- Closes the front of a robot's torch head: it clamps the tool flange's bearings and holds their seal.
- Heights run forward from the head's front face, which is 64 mm across and has four M3 threads on a 57 mm circle.
- A matched pair of angular contact bearings, 35 mm outside, sits in the head's bore. The front outer ring ends at -2 mm. It must be clamped without touching the inner ring, which is about 23 mm across.
- Lip seal: 25 mm shaft, 40 mm outside, 7 mm wide.
- The tool flange, 50 mm across, turns from height 11 mm outward.
- Spatter and dust come from the front.
- 1,000 a year.

A ring that seats on the head and on the bearing at once clamps neither for certain. So I let the bearing win: the spigot is 2.3 mm long against a depth of 2, and the ring stands 0.3 mm off the head. All the screw force then goes into the outer rings. The spigot is 34.96 mm outside and 30 inside, well clear of the inner ring. Because of the gap, the four M3 must be tightened evenly, to 1.3 N m at most.

The body is 63 mm across and 9 mm thick: 7 for the seal's 40 mm seat and 2 as its floor. That ends at 9.3 mm, 1.7 mm behind the flange. The screw heads stand outside the flange's rim, with 0.75 mm between them.

It is turned from 42CrMo4 bar and drilled. Steel suits it, since only 1.3 mm is left outside the screw holes.

The model, in build123d:

```python
"""Nose ring. z runs forward from the head's tilt axis; the head's front face, height 0 in the brief, lies at z = 66."""

import math
from collections import namedtuple
from build123d import *

EDGE = 0.5  # lead-in chamfer
PITCH = {3: 0.5, 4: 0.7, 5: 0.8, 6: 1, 8: 1.25, 10: 1.5, 12: 1.5, 16: 2, 17: 1, 20: 1.5, 32: 1.5, 33: 2, 60: 2}
CLEAR = {3: 3.4, 4: 4.5, 5: 5.5, 6: 6.6, 8: 9, 10: 11, 16: 18}


def polar(r, angle, x=0, y=0):
    return x + r * math.cos(math.radians(angle)), y + r * math.sin(math.radians(angle))


def circle_of(d, count, start=0, x=0):
    return [polar(d / 2, start + 360 * k / count, x) for k in range(count)]


def top(z):
    return Pos(0, 0, z)


Cut = namedtuple("Cut", "kind face points d depth through", defaults=[0, False])
Turned = namedtuple("Turned", "z outside inside bevel", defaults=[(), 0])
DRILL_POINT = 0.18  # height of a 140 degree point, in diameters


def drill_depth(cut):
    return cut.depth + (0 if cut.through else {"tap": 2 * PITCH.get(cut.d, 0), "ream": 1}.get(cut.kind, 0))


def drill_size(cut):
    if cut.kind in ("ream", "dowel"):
        return round(cut.d - 0.2, 1) if cut.d < 13 else round(cut.d) - 0.5
    return round(cut.d - PITCH[cut.d] + 0.01, 1) if cut.kind == "tap" else cut.d


def revolved(points):
    with BuildPart() as part:
        with BuildSketch(Plane.XZ):
            Polygon(*points, align=None)
        revolve(axis=Axis.Z)
    return part.part


def hole_shape(cut):
    r, core, end = cut.d / 2, drill_size(cut) / 2, -drill_depth(cut)
    if cut.kind == "sink":
        return revolved([(0, 0), (r, 0), (0, -r)])
    if cut.kind == "dowel":
        return revolved([(0, 0), (r, 0), (r, end), (core, end), (0, end - 0.6 * core)])
    mouth = [(0, 0), (r + EDGE, 0), (r, -EDGE)] if cut.kind == "bore" else [(0, 0), (r, 0)]
    if cut.through or cut.kind in ("bore", "mill"):
        return revolved([*mouth, (r, end), (0, end)])
    step = [(r, -cut.depth), (core, -cut.depth)] if core < r else []
    return revolved([*mouth, *step, (core, end), (0, end - 2 * core * DRILL_POINT)])


def holes(cuts):
    for cut in cuts:
        with Locations(*places(cut)):
            add(hole_shape(cut), mode=Mode.SUBTRACT)


def places(cut, lift=0):
    return [cut.face * Pos(x, y, lift) for x, y in cut.points]


def contour(z, steps, sense, bevel=0):
    """Radius and z along the outside (sense 1) or the bore (-1), with each standing corner chamfered."""
    points = []
    for k, (d, end) in enumerate(steps):
        for at, other, along in ((z, k - 1, 1), (end, k + 1, -1)):
            drop = sense * (d - steps[other][0]) / 2 if 0 <= other < len(steps) else EDGE
            c = (drop if drop < 2 * EDGE else min(EDGE, (end - z) / 3)) if d else 0
            points += [(d / 2 - sense * c, at), (d / 2, at + along * min(c, (end - z) / 3))][::along] if c > 0.01 else [(d / 2, at)]
        z = end
    if bevel:
        points[-2:] = [(d / 2, z - bevel), (d / 2 - bevel, z)]
    return [p for k, p in enumerate(points) if k == 0 or math.dist(p, points[k - 1]) > 1e-6]


def turned(shape):
    inside = shape.inside or [(0, shape.outside[-1][1])]
    return revolved(contour(shape.z, shape.outside, 1, shape.bevel) + contour(shape.z, inside, -1)[::-1])


Bearing = namedtuple("Bearing", "bore outside width cup", defaults=[0])
SHAFT_SEAL = Bearing(25, 40, 7)
TILT_NOSE = 66
NOSE_D = 64
FLANGE_BEARING = Bearing(17, 35, 10)
NOSE_SCREWS = circle_of(57, 4, 45)
NOSE_GAP = 0.3  # the ring stands off the head, so that its spigot clamps the bearings
NOSE_FACE = 75 + NOSE_GAP
NOSE_RING = Turned(TILT_NOSE - 2, [(FLANGE_BEARING.outside - 0.04, TILT_NOSE + NOSE_GAP), (NOSE_D - 1, NOSE_FACE)], [(30, NOSE_FACE - SHAFT_SEAL.width), (SHAFT_SEAL.outside, NOSE_FACE)])
NOSE_RING_CUTS = [Cut("drill", top(NOSE_FACE), NOSE_SCREWS, CLEAR[3], NOSE_FACE - TILT_NOSE, True)]

with BuildPart() as part:
    add(turned(NOSE_RING))
    holes(NOSE_RING_CUTS)

result = part.part
```
